Each end of an open toothed belt has to be clamped to a carriage so that a dealer can release it from above with one key; 8000 pieces a year. The belt is 10 mm wide on edge, 2 mm pitch, with round teeth 0.75 high and 0.63 mm of body behind them, and pulls with up to 148 N. Measured from the carriage's middle plane at the clamp's floor, the belt's back rests on a wall at 9.70 mm that leans away by 1.5°. Opposite, a ramp starts at 1.5 mm and leans away by 10°; it has an upright groove, 4.3 mm wide at the floor, opening 1.5° a side, and 1.35 mm deep. An M3 thread lies in the floor at 4.5 mm. There is 15.7 mm of height, screw head included.

The ramp turns the screw's downward pull into a squeeze on the belt, so the part is a wedge with a 10° back. It stops on the floor, not on the belt: the gap left for the belt's 0.63 mm body is 0.55, so the squeeze is nominally 0.08 mm however hard the screw is turned.

Seven teeth share 148 N, about 21 N each. The grooves are 1.1 mm deep, more than the belt's teeth, to give squeezed rubber room. The toothed face leans 1.5° like the wall it faces. A 4 mm tongue in the ramp's groove takes the pull, so the screw is not sheared.

Zinc die casting fills such fine teeth and needs no machining after; a slide in the die forms them. Height is 11 mm, which leaves room for the screw head. The screw hole widens upward from 3.4 mm as draft, and two pockets from above thin the thick metal on either side of it.

CAD program (CadQuery, mm):

```python
"""Belt anchor. The toothed wedge of a belt clamp, with its floor at z = 0 and x measured from the carriage's middle plane. Its teeth lean like the wall that they face."""

import math
import cadquery as cq

CLEAR = {2: 2.2, 3: 3.4, 5: 5.5}
BELT_PITCH = 2
TEETH = 30
BELT_Z = 32
PITCH_R = BELT_PITCH * TEETH / (2 * math.pi)
TIP_R = PITCH_R - 0.254
BELT_BACK = TIP_R + 0.63
GROOVE_R = 0.58
GROOVE_FLARE = 8
GROOVE_TIP_R = 0.15
PULLEY_W = 11
PULLEY_Z0 = BELT_Z - PULLEY_W / 2
SLIDE_DRAFT = 1.5
CLAMP_X = 4.5
CLAMP_TEETH = 7
CLAMP_L = CLAMP_TEETH * BELT_PITCH
CLAMP_Z0, CLAMP_H = PULLEY_Z0, PULLEY_W
BACKING_X = BELT_BACK - 0.08
CLAMP_GROOVE_H = 1.1  # deeper than the belt's teeth, so that the squeezed rubber has room
CLAMP_END, CLAMP_DRAFT = 0.4, 1  # the wedge's ends stand out to make its outer teeth whole
RAMP_X = 1.5
RAMP_ANGLE = 10
KEY_W = 4
KEY_T = 1.2


def tan(degrees):
    return math.tan(math.radians(degrees))


def belt_groove(profile, at, depth):
    """Draw a 2GT groove at y = at into an edge on x = 0: a round floor, flanks that flare as they leave it, and rounded tips."""
    flare, centre = math.radians(GROOVE_FLARE), GROOVE_R - depth
    x, y = centre - GROOVE_R * math.sin(flare), GROOVE_R * math.cos(flare)
    mouth = y - x * tan(GROOVE_FLARE)
    trim = GROOVE_TIP_R * tan((90 - GROOVE_FLARE) / 2)
    tip_x, tip_y = -trim * math.cos(flare), mouth - trim * math.sin(flare)
    return (
        profile.lineTo(0, at - mouth - trim)
        .tangentArcPoint((tip_x, at - tip_y), relative=False)
        .lineTo(x, at - y)
        .threePointArc((-depth, at), (x, at + y))
        .lineTo(tip_x, at + tip_y)
        .tangentArcPoint((0, at + mouth + trim), relative=False)
    )


def backing_x(z):
    """The face of the wall behind the belt, which leans by its draft."""
    return BACKING_X + (z - BELT_Z) * tan(SLIDE_DRAFT)


def ramp_x(z):
    return RAMP_X - (z - CLAMP_Z0) * tan(RAMP_ANGLE)


def back_outline(z):
    """The room in front of a clamp's ramp at z, with the groove for the wedge's tongue."""
    x, key, reach = ramp_x(CLAMP_Z0 + z), KEY_W / 2 + z * tan(SLIDE_DRAFT), CLAMP_L
    return [(x, -reach), (BELT_BACK + 1, -reach), (BELT_BACK + 1, reach), (x, reach), (x, key + 0.3),
            (x - KEY_T, key), (x - KEY_T, -key), (x, -key - 0.3)]


back = (
    cq.Workplane("XY", origin=(0, 0, -1))
    .polyline(back_outline(-1)).close()
    .workplane(offset=CLAMP_H + 2)
    .polyline(back_outline(CLAMP_H + 1)).close()
    .loft(ruled=True)
)

crest = TIP_R + backing_x(CLAMP_Z0) - BACKING_X
teeth = cq.Plane(origin=(crest, 0, 0), xDir=(1, 0, -tan(SLIDE_DRAFT)), normal=(tan(SLIDE_DRAFT), 0, 1))
face = cq.Workplane(teeth).moveTo(0, -CLAMP_L)
for i in range(CLAMP_TEETH):
    face = belt_groove(face, (i - (CLAMP_TEETH - 1) / 2) * BELT_PITCH, CLAMP_GROOVE_H)
face = (
    face.lineTo(0, CLAMP_L)
    .lineTo(BELT_BACK, CLAMP_L)
    .lineTo(BELT_BACK, -CLAMP_L)
    .close()
    .extrude(2 * CLAMP_H, both=True)
)

hole = cq.Solid.makeCone(CLEAR[3] / 2, CLEAR[3] / 2 + 0.2, CLAMP_H, pnt=cq.Vector(CLAMP_X, 0, 0))

top = cq.Plane(origin=(0, 0, CLAMP_H), xDir=(1, 0, 0), normal=(0, 0, -1))
slots = (
    cq.Workplane(top)
    .pushPoints([(CLAMP_X - 0.2, s * (CLAMP_L / 2 - 2.5)) for s in (-1, 1)])
    .slot2D(5, 2.4)
    .extrude(CLAMP_H - 3, taper=2)
)

anchor = (
    cq.Workplane(top)
    .rect(4 * BELT_BACK, CLAMP_L + 2 * CLAMP_END)
    .extrude(CLAMP_H, taper=CLAMP_DRAFT)
    .intersect(back)
    .cut(face)
    .cut(cq.Workplane(obj=hole))
    .cut(slots)
)

result = anchor
```
